The elbow drive of a heavy robot arm hangs in a housing that a tie rod keeps level, and that housing is the part wanted, 400 a year. From the elbow axis, with y along it, x to the rear and z up, it takes a reducer at y = 254 (flange 350 mm, body 284, sixteen M12 on a 316 circle) that reaches back to y = 350, and on the same axis a motor at y = 382 (pilot 114.3, four M12 on a 200 circle, 176 square). The rod's 45 mm pin lies at x = 395, z = 52, with the rod between y = 373 and 411; the rod swings from 60° rearward to 75° forward of plumb and pulls with up to 61 kN against the reducer's 9.25 kN m. The room between motor and reducer holds grease.

A drum with a lever on its side, closed toward the motor and hollow within, is a shape for a foundry. I cast it in ductile iron, which takes the rod's alternating pull and costs less at this number than a weldment.

The drum is 370 mm across, with a wall of 23 to 43 mm round the reducer and 28 mm behind the motor's face, enough for its M12 threads. These four holes run through into the grease room, so the motor's screws go in with thread locker, which also seals them. Both pilots are bored from the reducer's side in one setting, so motor and input gear are in line.

The lever is deepest at the drum, where the bending is greatest, and has a pocket sunk from the motor's side to save weight. Its eye holds the pin over 72 mm; at 61 kN that averages 19 MPa. The rod pulls 61 mm beyond the middle of that grip, though, so the pressure rises to about 115 MPa at the eye's mouth; ductile iron, which yields above 200 MPa, bears that. When the arm leans back the rod passes behind the drum, so the casting is cut back there to y = 366, clear of the rod by 6.6 mm. Three M10 ports fill, drain and vent the grease room.

The part in build123d (millimetres):

```python
"""Elbow carrier."""

import functools
import math
from typing import NamedTuple
from build123d import *

UP, DOWN, FAR, NEAR, REAR, FRONT = (Vector(v) for v in ((0, 0, 1), (0, 0, -1), (0, 1, 0), (0, -1, 0), (1, 0, 0), (-1, 0, 0)))
PITCH = {3: 0.5, 4: 0.7, 5: 0.8, 6: 1, 8: 1.25, 10: 1.5, 12: 1.75, 16: 2, 20: 2.5, 24: 3, 32: 1.5}  # M32 is a gland thread
PLAY = 0.2
PLUG = (10, 1, 8)
STOCK = 4
DRAFT = 1.5
LEAD_IN = 1


class Holes(NamedTuple):
    """Holes that open toward `out`. kind: "plain", "tap" or "ream"; sink: diameter and depth of a counterbore; fine: a fine pitch; reach: how far it is drilled on."""
    spots: list
    out: Vector
    d: float
    depth: float
    kind: str = "plain"
    sink: tuple = (0, 0)
    fine: float = 0
    reach: float = 0

    @property
    def pitch(self):
        return self.fine or PITCH.get(self.d, 0)

    @property
    def core(self):
        return round(self.d - self.pitch + 0.001, 1) if self.kind == "tap" else self.d

    @property
    def drilled(self):
        return self.reach or self.depth + (3 * self.pitch if self.kind == "tap" else 1)

    def seats(self, lift=0):
        """Where a screw's head bears."""
        return [square_to(p + self.out * (lift - self.sink[1]), self.out).location for p in self.spots]


class Seat(NamedTuple):
    """A machined round face that looks toward `out`, clear for `high` above it. wall: "bore" or "spigot" if that diameter fits."""
    at: tuple
    out: Vector
    outer: float
    inner: float = 0
    high: float = 2 * STOCK
    wall: str = ""


class Flat(NamedTuple):
    """A machined flat face, length by width about `at`."""
    at: tuple
    out: Vector
    length: float
    width: float


class Turned(NamedTuple):
    """A stepped round piece along z from `start`: (diameter, z where it ends) outside and inside, and a circlip groove (d, z, width)."""
    start: float
    outside: list
    inside: list = []
    groove: tuple = ()

    @property
    def end(self):
        return self.outside[-1][1]


def square_to(at, out, x=None):
    return Plane(origin=at, x_dir=x or (FAR if abs(Vector(out).X) > 0.9 else REAR - Vector(out) * Vector(out).X), z_dir=out)


def polar(r, angle):
    return r * math.cos(math.radians(angle)), r * math.sin(math.radians(angle))


def ring(at, out, r, count, start=0):
    return [square_to(at, out).from_local_coords((*polar(r, start + 360 * k / count), 0)) for k in range(count)]


def tapped(spots, out, size, depth, sink=(0, 0)):
    return Holes(spots, out, size, depth, "tap", sink)


def port(at, out, reach):
    """A way for grease, tapped for a flush plug."""
    return Holes([Vector(at)], out, PLUG[0], PLUG[2] + 3, "tap", fine=PLUG[1], reach=reach)


LEVER_X, LEVER_Z = 395, 52  # the short sides of the parallelogram; at both ends of the range the rod keeps an arm of 152, and pulls with 26.6 kN, or 60.7 at the reducer's 9.25 kN m


class Motor(NamedTuple):
    """AC servo with brake and encoder; its flange lies on z = 0 and its shaft points down."""
    side: float
    flange: float
    stator: float
    brake: float
    plinth: tuple
    cap: tuple
    pilot: tuple
    shaft: tuple
    bolts: float
    screw: int
    box: tuple  # terminal box: width, y from and to, z from and to


MAIN = Motor(176, 18, 135, 175, (120, 190), (100, 245), (114.3, 4), (35, 79), 100, 12, (135, 88, 116, 60, 235))
LUG_Y = 414
LINK_PIN_D = 45
LINK_GRIP = 72
CARRIER_Y = 254
CARRIER_BACK = 354
MOTOR_3_Y = 382
CARRIER_R = 185
CARRIER_PARTING = 286
R3_BODY = 284
R3_RING = (158, 16, 11.25)
EYE_R, EYE_NEAR, EYE_FAR, EYE_RING, DRUM_PADS = 58, 244, 309, (102, 234), [(-131, 66), (130, 66)]  # the raised ring: diameter and face; pads: first bearing, and span
ROD_BEARING = (LINK_PIN_D, 68, 32)
ROD_SPACER = Turned(0, [(52, 9)], [(LINK_PIN_D + PLAY / 2, 9)])
EYE_FACE = LUG_Y + 2 - ROD_BEARING[2] - 2 * ROD_SPACER.end
MOTOR_3_TAPS = tapped(ring((0, MOTOR_3_Y, 0), FAR, MAIN.bolts, 4, 45), FAR, 12, MOTOR_3_Y - CARRIER_BACK)
MOTOR_3_MOUTH = Seat((0, MOTOR_3_Y - 8, 0), FAR, MAIN.pilot[0], 0, 8, "bore")
CARRIER_SEATS = [Seat((0, CARRIER_Y, 0), NEAR, 2 * CARRIER_R + 10, 250), Seat((0, CARRIER_Y + 22, 0), NEAR, R3_BODY, 250, 22, "bore"),
                 Seat((0, MOTOR_3_Y + 0.5, 0), NEAR, MAIN.pilot[0], 0, MOTOR_3_Y + 0.5 - CARRIER_BACK, "bore"),  # the pilots of reducer and motor are H7, and cut in line
                 Seat((LEVER_X, EYE_FACE - LINK_GRIP, LEVER_Z), NEAR, 80, 0, EYE_FACE - LINK_GRIP - EYE_RING[1] + 1),
                 Seat((0, MOTOR_3_Y, 0), FAR, 262), Seat((LEVER_X, EYE_FACE, LEVER_Z), FAR, 100), Seat((LEVER_X, EYE_FACE - LINK_GRIP - 1, LEVER_Z), FAR, LINK_PIN_D, 0, LINK_GRIP + 1, "bore")]
CARRIER_PORTS = [port((x, MOTOR_3_Y - 6, z), FAR, 25) for x, z in ((116, 60), (-58, -108), (-116, 60))]  # to fill, drain and vent it
CARRIER_TAPS = [tapped([Vector(56, 352, 187)], UP, 10, 15), tapped([Vector(118, 304, 170)], UP, 6, 10)]  # for a hoist ring and a dress pack
CARRIER_HOLES = [tapped(ring((0, CARRIER_Y, 0), NEAR, *R3_RING), NEAR, 12, 25), MOTOR_3_TAPS]
LEVER_ROWS = [(16, 258, 374, -100, 168, 182), (126, 258, 375, -128, 142, 198), (182, 258, 368, -86, 120, 181), (284, 256, 342, -6, 64, 149), (334, 246, 325, 1, 119, 127), (400, 246, 307, -3, 107, 108)]
LEVER_POCKET, LEVER_FLOOR = [(188, -40), (268, 22), (296, 26), (296, 66), (168, 118), (160, 104), (176, 70), (190, 0)], 302
ROD_RELIEF = [(-146, -138), (-12, -122), (98, -76), (262, 48), (300, 48), (300, -200), (-146, -200)]  # where the rod passes behind the carrier as the arm leans back


def outline(points, plane=Plane.XY, radius=0):
    """A closed sketch through points; a third number rounds that corner."""
    with BuildSketch() as sketch:
        with BuildLine():
            Polyline([p[:2] for p in points], close=True)
        make_face()
        for p in points:
            if r := p[2] if len(p) > 2 else radius:
                fillet(sketch.vertices().sort_by_distance((*p[:2], 0))[0], r)
    return plane * sketch.sketch


def round_body(points, plane=Plane.XY):
    """A half section of (radius, height) turned about the plane's normal."""
    with BuildPart() as part:
        revolve(outline(points, Plane.XZ), axis=Axis.Z)
    return plane * part.part


def boss(at, out, d, high, taper=DRAFT, foot=0):
    """A round boss whose top lies at `at`; it widens toward its foot."""
    return round_body([(0, 0), (d / 2, 0, foot), (d / 2 + high * math.tan(math.radians(taper)), -high), (0, -high)], square_to(at, out))


def pad(at, out, length, width, radius, high, taper=DRAFT):
    """A rounded rectangular boss whose top lies at `at`; it widens toward its foot."""
    grow, top = high * math.tan(math.radians(taper)), square_to(at, out)
    with BuildPart() as part:
        with BuildSketch(top):
            RectangleRounded(length, width, radius)
        with BuildSketch(top.offset(-high)):
            RectangleRounded(length + 2 * grow, width + 2 * grow, radius + grow)
        loft()
    return part.part


def hole_cutters(holes):
    r, core, (sink, sunk) = holes.d / 2, holes.core / 2, holes.sink
    mouth = [(0, 0.5), (sink / 2, 0.5), (sink / 2, -sunk)] if sink else [(0, 0.5)]
    thread = [(r, -holes.depth), (core, -holes.depth)] if holes.kind == "tap" else []
    bore = [(0, -sunk)] if holes.kind == "face" else [(r, -sunk if sink else 0.5), *thread, (core, -holes.drilled), (0, -holes.drilled - 0.6 * core)]
    cutter = round_body(mouth + bore)
    return [square_to(p, holes.out) * cutter for p in holes.spots]


def seat_cutter(seat):
    face = square_to(seat.at, seat.out)
    if isinstance(seat, Flat):
        return face * Box(seat.length, seat.width, 2 * STOCK, align=(Align.CENTER, Align.CENTER, Align.MIN), mode=Mode.PRIVATE)
    a, b, h = seat.inner / 2, seat.outer / 2, seat.high
    inner = [(a - LEAD_IN, h), (a, h - LEAD_IN)] if seat.wall == "spigot" else [(a, h)]
    outer = [(b, h - LEAD_IN), (b + LEAD_IN, h)] if seat.wall == "bore" else [(b, h)]
    return round_body([*inner, (a, 0), (b, 0), *outer], face)


def drill(*patterns):
    if patterns:
        add([cutter for holes in patterns for cutter in hole_cutters(holes)], mode=Mode.SUBTRACT)


def machine(*seats):
    add([seat_cutter(seat) for seat in seats], mode=Mode.SUBTRACT)


def drafted(points, parting, low, high, plane=Plane.XY, radius=0, taper=DRAFT):
    """An outline that is widest at the parting and leans in toward both ends."""
    with BuildPart() as part:
        for end in (low, high):
            if end != parting:
                extrude(outline(points, plane.offset(parting), radius), amount=abs(end - parting), dir=plane.z_dir * math.copysign(1, end - parting), taper=taper)
    return part.part


@functools.cache
def carrier_casting():
    near, back, axis = CARRIER_Y - STOCK, MOTOR_3_Y - 6, square_to((0, 0, 0), FAR)
    x, z = LEVER_X, LEVER_Z
    with BuildPart() as carrier:
        loft([outline([(y0, low, 10), (y1, low, 10), (y1, far_top, 8), (y0, near_top, 14)], Plane.YZ.offset(at)) for at, y0, y1, low, near_top, far_top in LEVER_ROWS], ruled=True)
        add(Pos(268, 0, 22) * Rot(0, -58, 0) * pad((0, near - 2, 0), NEAR, 104, 10, 4.5, 22, 4))
        add(round_body([(0, near), (CARRIER_R - 1.5, near), (CARRIER_R, CARRIER_PARTING), (CARRIER_R - 2, back, 6), (0, back)], axis))
        add(pad((0, MOTOR_3_Y + STOCK, 0), FAR, MAIN.side + 4, MAIN.side + 4, 20, 11, 3))
        for bearing, span in DRUM_PADS:
            band = outline([(170, near), (CARRIER_R + 2, near), (CARRIER_R + 3, CARRIER_PARTING), (170, CARRIER_PARTING + 8)], Plane.XZ)
            revolve(axis * (Rot(0, 0, bearing) * band), Axis.Y, span)
        add(boss((x, EYE_FACE + STOCK, z), FAR, 80, EYE_FACE + STOCK - CARRIER_PARTING))  # it holds the rod behind the drum
        add(round_body([(0, EYE_RING[1]), (EYE_RING[0] / 2, EYE_RING[1], 2), (EYE_RING[0] / 2 + 0.5, EYE_NEAR), (EYE_R, EYE_NEAR, 4), (EYE_R, EYE_FAR, 6), (0, EYE_FAR)], square_to((x, 0, z), FAR)))
        add([boss(holes.spots[0], UP, 2 * holes.d + 2, 20, 5) for holes in CARRIER_TAPS])
        add(round_body([(0, near - 1), (R3_BODY / 2 - STOCK, near - 1), (R3_BODY / 2 - STOCK, CARRIER_Y + 15), (R3_BODY / 2 + 3, CARRIER_Y + 20), (158, CARRIER_Y + 44), (160, CARRIER_BACK, 8), (53, CARRIER_BACK), (53, 400), (0, 400)], axis), mode=Mode.SUBTRACT)
        add(drafted(LEVER_POCKET, -back, -LEVER_FLOOR, -back, Plane.XZ, 6, 3), mode=Mode.SUBTRACT)
        add(drafted(ROD_RELIEF, -EYE_FACE, -400, -EYE_FACE, Plane.XZ, taper=-3), mode=Mode.SUBTRACT)
        add(boss((x, 400, z), FAR, LINK_PIN_D - 2 * STOCK, 140, 0), mode=Mode.SUBTRACT)
        add(boss((x, EYE_FACE - LINK_GRIP - STOCK, z), FAR, 70, 70, 1.5), mode=Mode.SUBTRACT)
    return carrier.part


with BuildPart() as carrier:
    add(carrier_casting())
    machine(*CARRIER_SEATS, MOTOR_3_MOUTH)
    drill(*CARRIER_HOLES, *CARRIER_PORTS, *CARRIER_TAPS)

result = carrier.part
```
